- A coloured disc on the side of a toy robot's head, about 40 mm across. Purely for looks, but it takes the knock when the robot lands on the side of its head.
- It sits in a round hole, 33 mm across, in a wall 1.6 mm thick. The wall's outer face slopes inward by 4° away from the hole.
- The head is made in two halves that meet across the middle of this hole, and the ear is in place when they close.
- It may stand up to 8 mm out from the head.
- A child's pull of 90 N must not bring it off; no piece may come loose.
- One design should serve both sides.
- 200,000 a year.

Since the two halves close round the hole, they can hold the ear by themselves. I give it a groove, and it needs no screw or cement. The throat of the groove has a radius of 16.4 mm, 0.1 mm less than the hole. Behind the wall a collar, 1.2 mm thick, reaches out to 17.8 mm. A pull of 90 N shears it over 2π × 16.4 × 1.2 = 124 mm², under 1 MPa.

Outside, a shallow dome with a radius of 19.7 mm covers the hole's edge. It stands about 6 mm out and is hollow, with a wall of 1.6 mm, so its middle doesn't sink. Where it meets the throat of the groove the plastic is about 2.4 mm thick and may sink in a faint ring; a fine texture in the mould hides that. The inner corner at its foot is rounded by 0.8 mm.

The ear is fully round, so it has no left, right or top. The price is the groove, which needs two slides in the mould. ABS in the final colour stands the knocks.

The model, in build123d:

```python
"""Ear. A dome about Z, with a groove that the head's seam traps.
Z runs outward from the middle of the head; the wall's outer face meets the hole at Z = 36.6."""

from build123d import *

WALL = 1.6
POLE_R = 0.6  # turned domes end in a flat of this radius
CORNER_R = 0.8
EAR_X, EAR_R, EAR_RISE, EAR_HOLE_R = 36.6, 19.7, 6.4, 16.5


def ear_flat(radius, wall=0.0):
    """How far out the head's flat lies at that radius from the ear's axis."""
    return EAR_X + 1.2 - wall - radius * 0.07


throat, collar, rim = EAR_HOLE_R - 0.1, EAR_HOLE_R + 1.3, ear_flat(EAR_HOLE_R) + 0.05
under = ear_flat(collar, WALL) - 0.1
radius = (EAR_R ** 2 + (EAR_RISE - 0.7) ** 2) / (2 * (EAR_RISE - 0.7))
with BuildPart() as ear:
    with BuildSketch(Plane.XZ) as profile:
        with BuildLine():
            RadiusArc((POLE_R, EAR_X + EAR_RISE), (EAR_R, EAR_X + 0.7), radius)
            Polyline((EAR_R, EAR_X + 0.7), (EAR_R, rim), (throat, rim), (throat, under), (collar, under), (collar, under - 1.2), (throat - 1.3, under - 1.2), (throat - 1.4, EAR_X + 1.4))
            crest = RadiusArc((throat - 1.4, EAR_X + 1.4), (POLE_R, EAR_X + EAR_RISE - WALL), WALL - radius) @ 1
            Polyline(crest, (0, crest.Y), (0, EAR_X + EAR_RISE), (POLE_R, EAR_X + EAR_RISE))
        make_face()
        fillet(profile.vertices().sort_by_distance((throat - 1.4, EAR_X + 1.4, 0))[0], CORNER_R)
    revolve(axis=Axis.Z)

result = ear.part
```
